A robot carriage on a floor track runs into two end buffers if its control fails. Its striker plate stands far out at the end of the drive shelf. Two gussets, one each side of the centreline, lead the blow back to the frame. Design the gusset.

Measured along the track from the carriage's centre, and up from the floor:
- Frame cross bar: end face at 530, from 277 to 417 high.
- Drive shelf: underside at 346 high, from 530 to 890, 19 thick and 740 wide.
- Striker plate: rear face at 890, from 158 to 365 high.
- Blow: 40 kN per gusset, level, 211 high.
- The gusset's middle plane lies 128 from the centreline. A gearbox neck begins at 150.
- Bed parts below reach up to 152.
- All neighbours are mild steel.
- 200 a year.

The blow arrives at 211 mm, but the cross bar starts at 277. The gusset therefore has to lift the force as well as pass it on.

Its root at the bar is 68.7 mm high and 12.7 mm thick. Alone it would see 40 kN × 101 mm / 9,990 mm³ = 400 MPa in bending, far over yield. So the top edge runs straight under the shelf for the full 360 mm and is welded to it. The wide shelf then works as the upper flange.

At the striker the plate is 166 mm high and reaches down to 180, so its edge backs the striker at the height of the buffer's axis. The lower edge is level for 20 mm and then rises straight to the bar's lower edge, which leaves the bed clear.

S235 plate welds to its neighbours without preheating. The shape is flat with five straight sides, so laser cutting finishes it. At 12.7 mm thick it stays 15 mm off the gearbox neck.

The model, in FreeCAD:

```python
"""Striker gusset. Lies flat on one side: x runs along the track from the carriage's centre, y is the height over the floor, and z the thickness."""

import FreeCAD as App
import Part
from FreeCAD import Vector

DECK_T = 19.05
DECK_Z = 436
DECK_UNDER = DECK_Z - DECK_T
CROSS_H = 139.7
FRAME_END = 530
SHELF_T = 19.05
SHELF_Z = 365
SHELF_END = 890
# two carry the buffers' blow from the right striker plate to the cross bar, inboard of the gearbox's neck
GUSSET_T = 12.7
GUSSET_LOW = 180
GUSSET_TOE = 20

under = SHELF_Z - SHELF_T
points = [
    Vector(FRAME_END, DECK_UNDER - CROSS_H, 0),
    Vector(SHELF_END - GUSSET_TOE, GUSSET_LOW, 0),
    Vector(SHELF_END, GUSSET_LOW, 0),
    Vector(SHELF_END, under, 0),
    Vector(FRAME_END, under, 0),
]
outline = Part.makePolygon(points + points[:1])
gusset = Part.Face(outline).extrude(Vector(0, 0, GUSSET_T))

result = gusset
Part.show(result)
```
